Two pairs of swivelling blocks bend the tube on this tool, and your part carries them. From its centre, pins stand up at 66 mm to each side and hang down at 105 mm. Each pin has a 13 mm shoulder that bears on the surface and a 10.06 mm tail, to be pressed in, with a 0.5 mm radius between.

The outer pair works hardest: if the tube jams, each pin gets 2.05 kN backward and 1.5 kN outward, 15 mm from the surface. An M8 wing screw at the centre clamps the part either against a 6 mm high shoulder on an arm or in a body seat with 24.3 mm of flat floor, a 2.5 mm root radius behind it and a lip 4.5 mm high in front. It is turned over between the two. The case tray is 280 mm wide. Expect rain, and 8,000 pieces a year.

The seat sets the width at 24 mm, which leaves thickness and steel to carry the load. At 6 mm thick, 2.05 kN at 105 mm gives 388 MPa across the middle hole. The outward push and the twist from the pins' overhang add to that. I estimate about 720 MPa in all, so mild steel is out: it is 42CrMo4, quenched and tempered to a yield of about 800. The margin is thin and needs a test.

The piece is a flat strip 240 mm long with rounded ends, blanked and chromed. Being flat and symmetrical, it can be turned over in either seat.

The four pin holes are drilled and reamed to 10 mm from solid, since a punched hole tears and would grip the tail over only part of the thickness. A small countersink, 11 mm across, clears the radius at each pin's root. The middle hole is tapped M8, so no loose nut can be lost.

CAD program (CadQuery, mm):

```python
"""Crossbar."""

import cadquery as cq

WING_D = 8
CROSS_L = 240
CROSS_W = 24
CROSS_T = 6
CROSS_END_R = 18
CROSS_CORNER = 3
CLOSE_Y = 66
WIDE_Y = 105
TAIL_HOLE = 10
TAIL_SINK = 11


bar = (
    cq.Workplane("XY")
    .slot2D(CROSS_L, 2 * CROSS_END_R, 90)
    .extrude(CROSS_T)
    .intersect(cq.Workplane("XY").rect(CROSS_W, CROSS_L + 2).extrude(CROSS_T))
    .edges("|Z")
    .fillet(CROSS_CORNER)
)

# Where the block pins' shoulders lie on the crossbar, facing their heads.
for face, y in ((">Z", CLOSE_Y), ("<Z", WIDE_Y)):
    bar = (
        bar.faces(face)
        .workplane(origin=(0, 0, 0))
        .pushPoints([(0, -y), (0, y)])
        .cskHole(TAIL_HOLE, TAIL_SINK, 90)
    )

bar = bar.faces(">Z").workplane(origin=(0, 0, 0)).hole(WING_D)  # M8

result = bar
```
